Frame of a bait release under a drone's belly, 6,000 a year, in salt water. It carries two line loops, up to 4 mm thick, that must drop one after the other.

Datum: the belly's flat face, x to the left, y to the rear, z up.

- Belly: M3 threads at (6, -14) and (6, 42), for countersunk screws.
- Servo: body 40 mm along y and 19.8 high, centred at y 24, z -13.7. It goes in from the right, and its flange rests at x -9. Four 2.9 mm thread-forming screws, 48 x 10 apart.
- Locking pin: 2.5 mm wire along y, at x -1.5, z -26.5. Its tip is at y -22.8 when shut and draws back 19.5. From y 19 rearward the wire bends away.

A snagged line jerks down on the pin with 65 N. The servo can spare little force for friction.

The 65 N should go from the pin into the frame and the belly, and never into the servo. So the pin runs in a hole right through a fork with two slots, held on both sides of each loop.

The slots are 4.7 mm wide at y -16.2 and -6.2. The retreating tip opens the front one first, and at full stroke clears the second by 0.5. The fork is 10.5 mm thick. A low tail guides the pin back to y 12, under the servo, so the pin stays straight when open. The hole is 2.7 for a 2.5 pin, to run free with sand about, and its mouth is countersunk.

Glass-filled nylon, moulded, doesn't corrode and joins fork, plate and two servo posts in one piece. The plate is 3 mm thick at the servo's flange, with one degree of draft underneath. The pin's hole and the two screw holes are drilled afterwards. The whole frame is to be tested at 65 N.

The model, in build123d:

```python
"""Release frame."""

import math
from functools import cache
from build123d import *

DRAFT = 0.75
M3_CLEAR = 3.4
RELEASE_T = 3
RELEASE_X = (-9, 1.5, 10.5)
RELEASE_Y = (-22.5, 52)
RELEASE_SCREWS, RELEASE_SINK = ((6, -14), (6, 42)), (0.2 - RELEASE_T, 6.9)
FORK_Y, FORK_Z, FORK_SLOTS, FORK_SLOT_W, GUIDE_Y = (-23, 0.6), (-29.5, -11.5), (-16.2, -6.2), 4.7, 12
SERVO = (38.5, 40, 19.8)
SERVO_Y = 24
SERVO_Z = -13.7
SERVO_HOLES = (48, 10)
SERVO_POST = 6
SERVO_PILOT = 2.4
WIRE_WAY = 2.7
WIRE_AT = (-1.5, -26.5)
WIRE_SINK = 4
CORNERS = ((-1, -1), (1, -1), (1, 1), (-1, 1))


def peg(x, y, z0, z1, d, draft=DRAFT):
    """An upright boss or cored hole, d across at z0, that narrows toward z1, or widens if the draft is negative."""
    plane, h = Plane((x, y, z0), (1, 0, 0), (0, 0, z1 - z0)), abs(z1 - z0)
    return Solid.make_cone(d / 2, d / 2 - h * math.tan(math.radians(draft)), h, plane) if draft else Solid.make_cylinder(d / 2, h, plane)


def servo_screws():
    return [(SERVO_Y + a * SERVO_HOLES[0] / 2, SERVO_Z + b * SERVO_HOLES[1] / 2) for a, b in CORNERS]


def plate_underside():
    """The underside of the release's plate rises by one degree, for draft."""
    return Plane((RELEASE_X[0], 0, -RELEASE_T), (0, 1, 0), (-math.tan(math.radians(1)), 0, 1))


@cache
def make_release_frame(drilled=True):
    """The pin shuts both slots of the fork, and opens one after the other. The fork carries the bait."""
    x0, x1, x2 = RELEASE_X
    face, servo_low = Plane.YZ.offset(x0), SERVO_Z - SERVO[2] / 2 - 0.3
    with BuildPart() as part:
        with BuildSketch() as plate:
            with Locations((x0, RELEASE_Y[0])):
                Rectangle(x2 - x0, RELEASE_Y[1] - RELEASE_Y[0], align=Align.MIN)
            fillet(plate.vertices().sort_by_distance((x0, RELEASE_Y[1]))[1:], 3)
        extrude(amount=-RELEASE_T)
        split(bisect_by=plate_underside())
        with BuildSketch(face) as fork:
            Polygon((FORK_Y[0], FORK_Z[0]), (GUIDE_Y, FORK_Z[0]), (GUIDE_Y, servo_low), (FORK_Y[1], servo_low), (FORK_Y[1], FORK_Z[1]), (FORK_Y[0], FORK_Z[1]), align=None)
            fillet(fork.vertices().group_by(Axis.Y)[-1], 3)
            with Locations(*((y, FORK_Z[0]) for y in FORK_SLOTS)):
                SlotOverall(2 * (FORK_Z[1] - FORK_Z[0] - 2.6), FORK_SLOT_W, rotation=90, mode=Mode.SUBTRACT)
        extrude(amount=x1 - x0, taper=0.55)
        with BuildSketch(face), Locations((FORK_SLOTS[0] - 1, (FORK_Z[1] - RELEASE_T) / 2)):
            Rectangle(4.4, -FORK_Z[1] - RELEASE_T + 2)
        extrude(amount=x1 - x0 - 1, taper=0.55)
        with BuildSketch(face):
            with Locations((SERVO_Y, -RELEASE_T / 2)), GridLocations(SERVO_HOLES[0], 0, 2, 1):
                Rectangle(7.4, SERVO_HOLES[1] / 2 + 3.3 - SERVO_Z - RELEASE_T / 2, align=(Align.CENTER, Align.MAX))
        extrude(amount=SERVO_POST, taper=0.55)
        add([Plane((x0, y, z), z_dir=(1, 0, 0)).location * peg(0, 0, 0, x1 - x0, SERVO_PILOT, -0.55) for y, z in servo_screws()], mode=Mode.SUBTRACT)
        if drilled:
            with Locations(Plane((WIRE_AT[0], FORK_Y[0], WIRE_AT[1]), z_dir=(0, -1, 0))):
                CounterSinkHole(WIRE_WAY / 2, WIRE_SINK / 2, counter_sink_angle=90)
            with Locations(*(Plane((x, y, RELEASE_SINK[0]), z_dir=(0, 0, -1)) for x, y in RELEASE_SCREWS)):
                CounterSinkHole(M3_CLEAR / 2, RELEASE_SINK[1] / 2, RELEASE_T, 90)
    return part.solid()


result = make_release_frame()
```
